Design the mount that holds a 72 g depth camera to the front of a walking robot's pelvis, looking 57° below level, and keeps its aim through falls of about 50 g. From the robot's middle, the hip axes' height and the pelvis's front face, the centre of the camera's flat back lies 25 mm ahead and 9.2 mm up, with M3 threads 22.5 mm to each side and a cable plug that covers x = -32 to -43; the pelvis has a 4 mm wall with 3.4 mm holes at x = ±14, 13 mm down, reached by a screwdriver only from behind. The yearly need is 100.

Two flat faces at a fixed angle call for one strip of sheet with one bend. I use 3 mm 5052, cut by laser and bent by 57° with an inner radius of 3 mm.

The foot lies on the pelvis. Its screws can only come from behind, so the bracket itself is tapped M3; 3 mm of sheet gives six turns. The upper flange lies on the camera's back and has clearance holes, since the threads are in the camera.

A width of 56 mm leaves 3.8 mm beside the holes for the camera's screws and ends at x = ±28, clear of the plug. In a 50 g shock the camera pulls with 0.072 x 50 x 9.81 = 35 N, about 32 mm from the foot's screws. That is 1.1 N m on a section modulus, less their holes, of 50 x 3²/6 = 75 mm³, or 15 MPa, so the aim holds.

The model, in FreeCAD:

```python
"""Camera bracket. x = 0 is the robot's middle, and z, or h, the height over the hip axes. The robot faces -y, and the pelvis's front face is y = -118.
POD_SIDE is the side outline (y, h) of the cover round the camera; its sloping lower front sets the camera's tilt and place."""

import math
import FreeCAD as App
import Part
from FreeCAD import Vector


def sin(a):
    return math.sin(math.radians(a))


def cos(a):
    return math.cos(math.radians(a))


def polar(r, a, about=(0, 0)):
    return (about[0] + r * cos(a), about[1] + r * sin(a))


def both(points):
    """The places, and their mirror images across x = 0."""
    return [(s * p[0], *p[1:]) for p in points for s in (1, -1)]


CLEAR = {2.5: 2.9, 3: 3.4, 4: 4.5, 5: 5.5, 6: 6.6}
ROLL_OUT_Y = -77
PELVIS_Y = (-118, ROLL_OUT_Y + 2.5)
POD_SIDE = [(-152, 25.5), (-172, 15), (-172, -6), (-145, -23.5)]
POD_WALL = 2.5
CAMERA = (90, 25, 25)
CAMERA_SCREWS = 45
CAMERA_T = 3
BRACKET_SCREWS = both([(14, -13)])

POD_TILT = math.degrees(math.atan2(POD_SIDE[3][0] - POD_SIDE[2][0], POD_SIDE[2][1] - POD_SIDE[3][1]))  # the camera looks so far down
POD_FACE = Vector(0, *((a + b) / 2 for a, b in zip(*POD_SIDE[2:])))
POD_OUT = Vector(0, -cos(POD_TILT), -sin(POD_TILT))
CAMERA_FACE = POD_FACE - POD_OUT * (POD_WALL + 1)
CAMERA_BACK = CAMERA_FACE - POD_OUT * CAMERA[2]
CAMERA_LIP, CAMERA_FOOT_H, CAMERA_WIDE = 7, -19.5, 56


def camera_bend():
    """y and h of the bracket's inner corner, and how far that is from the camera's screws."""
    y, run = PELVIS_Y[0] - CAMERA_T, (PELVIS_Y[0] - CAMERA_T - CAMERA_BACK.y) / sin(POD_TILT)
    return y, CAMERA_BACK.z - run * cos(POD_TILT), run


def side(p):
    """The point (y, h) on the bracket's side at low x."""
    return Vector(-CAMERA_WIDE / 2, *p)


def bore(d, place, way):
    """A cutter right through the sheet at a place on its front."""
    return Part.makeCylinder(d / 2, 3 * CAMERA_T, place - way * CAMERA_T, way)


y, h, run = camera_bend()
tip = polar(run + CAMERA_LIP, 90 + POD_TILT, (y, h))

# both bends turn about one centre
centre = (y - CAMERA_T, h - CAMERA_T * math.tan(math.radians(POD_TILT / 2)))
outer = [side(polar(2 * CAMERA_T, a, centre)) for a in (0, POD_TILT / 2, POD_TILT)]
inner = [side(polar(CAMERA_T, a, centre)) for a in (POD_TILT, POD_TILT / 2, 0)]
foot = [side((y, CAMERA_FOOT_H)), side((y + CAMERA_T, CAMERA_FOOT_H))]
end = [side(polar(CAMERA_T, POD_TILT, tip)), side(tip)]

profile = Part.Wire([
    Part.makeLine(foot[0], foot[1]),
    Part.makeLine(foot[1], outer[0]),
    Part.Arc(*outer).toShape(),
    Part.makeLine(outer[2], end[0]),
    Part.makeLine(end[0], end[1]),
    Part.makeLine(end[1], inner[0]),
    Part.Arc(*inner).toShape(),
    Part.makeLine(inner[2], foot[0]),
])
bracket = Part.Face(profile).extrude(Vector(CAMERA_WIDE, 0, 0))

holes = [bore(CLEAR[3], CAMERA_BACK + Vector(x, 0, 0), -POD_OUT) for x, _ in both([(CAMERA_SCREWS / 2, 0)])]
holes += [bore(3, Vector(x, y, z), Vector(0, 1, 0)) for x, z in BRACKET_SCREWS]

result = bracket.cut(holes)
Part.show(result)
```
